The top of a delivery robot's marker mast should catch the eye of drivers and passers-by, and it is also the part most likely to touch someone.

- The mast is a round tube, 12.7 mm outside and 10.7 mm inside, cut off square.
- The tip continues the tube's line without a step and closes it against rain.
- At least 60 mm of its length shows as warning red, from every side. It isn't lit.
- No sharp edges or points.
- Knocks of 30 N from the side must not loosen it.
- Sun, rain and frost.
- 20 a year; a broken one should cost little to replace.

At 20 a year a small plastic piece is cheapest printed, and PA12 bends before it breaks. It is painted red, so the colour can be chosen freely and renewed.

The visible part has the tube's own 12.7 mm diameter and is about 83 mm long. Its end is cut at 45°, so the shortest side still shows about 72 mm of red. The rim of the slanted face is rounded by 1.5 mm, because this is where it meets hands and coats.

Below, a 10.5 mm spigot reaches 16 mm into the tube, with 0.1 mm all round for adhesive and a 1 mm chamfer to start it. A 30 N knock at the very top makes 30 × 83 = 2,490 Nmm at the joint. On the spigot's section of 114 mm³ that is 22 MPa, which the nylon bears. The shoulder sits on the tube's end and closes it.

The model, in CadQuery:

```python
"""Mast tip."""

import cadquery as cq

MAST_D = 12.7
MAST_WALL = 1
TIP_L = 86

above_slant = (
    cq.Workplane(cq.Plane(origin=(0, 0, TIP_L - 7), xDir=(0, 1, 0), normal=(1, 0, 1)))
    .rect(4 * MAST_D, 4 * MAST_D)
    .extrude(2 * MAST_D)
)
plug = cq.Workplane("XY").circle(MAST_D / 2 - MAST_WALL - 0.1).extrude(-16)

result = (
    cq.Workplane("XY")
    .circle(MAST_D / 2)
    .extrude(TIP_L)
    .cut(above_slant)
    .faces(">Z")
    .edges()
    .fillet(1.5)
    .union(plug)
    .faces("<Z")
    .edges()
    .chamfer(1)
)
```
